Fitters need a mark that shows when the robot's shoulder joint stands at zero. The upper arm has a notch 3.2 mm wide in the top of its hub, 112 mm from the joint's axis; at zero it points straight up. I want a fixed counterpart on the turret, readable by eye or with a pin.

Measured along the axis from the hub's face, the turret's pad runs from 80 to 102 mm. It is 38 mm wide, lies 115 mm above the axis, and has two M4 threads at 90 mm, 11 mm either side of centre. Between pad and hub is a fixed ring of 112 mm radius. The arm swings past, so don't touch it; a rib on it, reaching 45 mm from the hub's face, passes overhead about 123 mm from the axis. Someone will lean on this part: allow 50 N at the tip. Coolant splash; 400 a year.

The pad is 80 mm away from the notch it has to meet, so the mark is a flat tongue from one to the other. Stainless 304, 3 mm thick, is laser-cut and tumbled. It stays bare, so no paint fills the notch.

The tongue is 95 × 38 mm, as wide as its pad. It lies 3 mm above the fixed ring and ends 4 mm short of the hub, clear of the arm yet close enough to read across. Its top corners are √(118² + 19²) = 119.5 mm from the axis, so the arm's rib passes 3 mm above them. The notch in its end is 3 mm wide and 9.5 mm deep, on the centre line between two 4.5 mm screw holes.

The holes alone don't place the notch. They leave the M4 screws 0.25 mm all round, so the tip can swing 2 × 0.25 / 22 × 86 = 2 mm to either side, which is 1° at the joint. So the plate is set on the robot: with the joint at its measured zero, the fitter brings the two notches into line and then tightens the screws to 2.5 N m. Each then clamps with about 3 kN, and at a friction of 0.15 holds 450 N; 50 N sideways at the tip asks 50 × 86 / 22 = 195 N of it. A plate that has been off is set again in the same way.

It overhangs the pad by 76 mm. With 50 N at the tip the stress is 50 × 76 / (38 × 3² / 6) = 67 MPa, and it bends about 0.4 mm, so a hand won't set it permanently.

CAD program (FreeCAD, mm):

```python
"""Zero plate. Its notch meets the one in the upper arm's hub when J2, the shoulder joint, stands at zero.
z = 0 is the top of the turret's pad, 115 above the joint's axis, which runs along y at x = 180; the hub's face is at y = -126."""

import FreeCAD as App
import Part
from FreeCAD import Vector

J2_X = 180
CLEAR = {3: 3.4, 4: 4.5, 5: 5.5, 6: 6.6, 8: 9, 10: 11}
J2_HUB_Y = -126
J2_MARK_SCREWS = [(J2_X - 11, -36), (J2_X + 11, -36)]  # the play in their holes lets the notch be set at J2's measured zero


def box(x0, x1, y0, y1, r, thick):
    """A flat piece with round corners, from z = 0 up."""
    b = Part.makeBox(x1 - x0, y1 - y0, thick, Vector(x0, y0, 0))
    return b.makeFillet(r, [e for e in b.Edges if e.BoundBox.ZLength > thick / 2])


def slot(x, y0, y1, r, thick):
    """A cutter along y, square at y0 and round about (x, y1)."""
    a, b = Vector(x - r, y0, 0), Vector(x + r, y0, 0)
    c, d = Vector(x + r, y1, 0), Vector(x - r, y1, 0)
    wire = Part.Wire([
        Part.makeLine(a, b),
        Part.makeLine(b, c),
        Part.Arc(c, Vector(x, y1 + r, 0), d).toShape(),
        Part.makeLine(d, a),
    ])
    return Part.Face(wire).extrude(Vector(0, 0, thick))


ZERO_PLATE_THICK = 3

mark = box(J2_X - 19, J2_X + 19, J2_HUB_Y + 4, -27, 3, ZERO_PLATE_THICK)
for x, y in J2_MARK_SCREWS:
    mark = mark.cut(Part.makeCylinder(CLEAR[4] / 2, ZERO_PLATE_THICK, Vector(x, y, 0)))
mark = mark.cut(slot(J2_X, J2_HUB_Y, J2_HUB_Y + 12, 1.5, ZERO_PLATE_THICK))

result = mark
Part.show(result)
```
